The plant's cable connector needs a fixed support on the riser of a fire monitor, under a round cable tray. The same support props the tray.

Take the riser's axis and foot as datum. The riser is stainless, 114.3 mm outside. The tray's underside is at height 76.5 mm. The connector's axis is horizontal, at height 48 mm and 84 mm out from the riser's axis. Its M32 body passes through the support, with a 42 mm flange in front and a 41 mm hexagon nut behind. The face under the flange is parallel to the radial plane and 8 mm beside it.

A fitter may pull the plug straight out with 250 N. The place is damp and hosed down. Riser and tray may both be welded. We need 200 a year.

The support has to reach from the riser to the connector and up to the tray, and one flat plate does all three. I cut it by laser from 5 mm stainless 304, which welds to the riser and the tray and needs no paint.

The plate is 57 mm high, centred on the connector, so its top edge meets the tray at 76.5 mm. It runs from 56.6 mm to 112.5 mm from the riser's axis. The straight inner edge follows the pipe within 1 mm across the plate's thickness, which the weld fills.

The hole is 32.5 mm for the M32 body and leaves 12 mm of metal above, below and outside it. Pulling with 250 N at 27.4 mm from the weld gives 6.9 N m, or 29 MPa in the 57 × 5 mm root. The lower outer corner is rounded 12 mm.

CAD program (CadQuery, mm):

```python
"""Socket lug, drawn flat: x runs out from the riser's axis, y runs down from the connector's axis, and the connector's flange sits on the face at z = 5."""

import math
import cadquery as cq

PIPE_D = 114.3
TRAY_Z = 78
TRAY_T = 1.5
LUG_T = 5
LUG_FACE = -8
SOCKET_R = 84
SOCKET_Z = 48
SOCKET_THREAD = 32

LUG_ROOT, LUG_HALF = math.sqrt((PIPE_D / 2) ** 2 - LUG_FACE ** 2), TRAY_Z - TRAY_T - SOCKET_Z

lug = (
    cq.Workplane("XY", origin=(LUG_ROOT, 0, 0))
    .box(SOCKET_R + LUG_HALF - LUG_ROOT, 2 * LUG_HALF, LUG_T, centered=(False, True, False))
    .edges("|Z and >X and >Y")
    .fillet(12)
    .faces(">Z")
    .workplane(origin=(SOCKET_R, 0, LUG_T))
    .hole(SOCKET_THREAD + 0.5)
)

result = lug
```
